An examiner steadies an ophthalmoscope by resting it against the brow, with up to 10 N, and this pad makes the contact. It sits in a recess of 29.2 × 12.7 mm with 3 mm corners, 0.5 mm deep, in the back of a plastic cover. From the recess's centre, two 4.8 mm screw wells lie 10 mm to either side and 1.75 mm up, with the screw heads 2.6 mm below the recess floor. A 3.6 mm hole lies 1.25 mm up on the centre line, through 1.9 mm of floor with 5 mm free behind. The pad must stand at least 2 mm above the cover, survive wiping and skin contact, and come off by hand for service. The need is 40,000 a year.

Skin contact, wiping and removal by hand call for a soft part that holds itself, so it is compression moulded in EPDM rubber and needs no glue.

The pad is 29 × 12.5 mm and 2.8 mm thick, which leaves 2.3 mm above the cover. A 2 mm radius round its face leaves about 200 mm² flat, so 10 N presses with only 0.05 MPa.

One stud goes through the 3.6 mm hole. Its barb is 4.8 mm across behind the floor and tapers at 25° to find the hole. Two plugs of 5.2 mm are squeezed into the 4.8 mm wells; they hide the screws and stop the pad turning. They are 2.2 mm long, short of the screw heads. How often the barb can be pulled out before it tears is to be tested.

The part in FreeCAD (millimetres):

```python
"""Brow bumper. A barbed stud snaps through the cover's floor; two plugs are squeezed into the screw wells.

The origin is the ophthalmoscope head's: the centre of the recess floor lies at (0, 67.25, -13.7).
Up is +y, and the pad's face looks to -z.
"""

import math

import FreeCAD as App
import Part
from FreeCAD import Vector

DRAFT = 0.6
FLOOR = -11.8
BACK = -14.2
REST = -16.5
SCREW_X = 10
SCREW_Y = 69
WELL_D = 4.8
BUMPER_W, BUMPER_Y, BUMPER_SUNK, PLUG_L, PLUG_TIGHT = 29, (61, 73.5), 0.5, 2.2, 0.4
STUD_D, STUD_Y, BARB = 3.6, 68.5, 0.6  # the bumper's barbed stud
CORNER = 3


def outline(radius, z):
    """The pad's rounded outline at height z, its corners centred on the same four axes at any radius."""
    x = BUMPER_W / 2 - CORNER
    low, high = BUMPER_Y[0] + CORNER, BUMPER_Y[1] - CORNER
    corners = [(x, high, 0), (-x, high, 90), (-x, low, 180), (x, low, 270)]
    arcs = [Part.makeCircle(radius, Vector(cx, cy, z), Vector(0, 0, 1), a, a + 90) for cx, cy, a in corners]
    edges = []
    for arc, following in zip(arcs, arcs[1:] + arcs[:1]):
        edges += [arc, Part.makeLine(arc.Vertexes[-1].Point, following.Vertexes[0].Point)]
    return Part.Wire(edges)


seat = BACK + BUMPER_SUNK
narrowed = CORNER - (seat - REST) * math.tan(math.radians(3))
pad = Part.makeLoft([outline(narrowed, REST), outline(CORNER, seat)], True, True)
pad = pad.makeFillet(2, [e for e in pad.Edges if e.CenterOfMass.z < REST + 0.01])

stud = Part.makeCylinder(STUD_D / 2, FLOOR - seat, Vector(0, STUD_Y, seat))
barb_r = STUD_D / 2 + BARB
barb = Part.makeCone(barb_r, barb_r - 2 * math.tan(math.radians(25)), 2, Vector(0, STUD_Y, FLOOR))
plug_r = (WELL_D + PLUG_TIGHT) / 2
plug_tip_r = plug_r - PLUG_L * math.tan(math.radians(DRAFT))
plugs = [Part.makeCone(plug_r, plug_tip_r, PLUG_L, Vector(x, SCREW_Y, seat)) for x in (-SCREW_X, SCREW_X)]

result = pad.multiFuse([stud, barb] + plugs).removeSplitter()
Part.show(result)
```
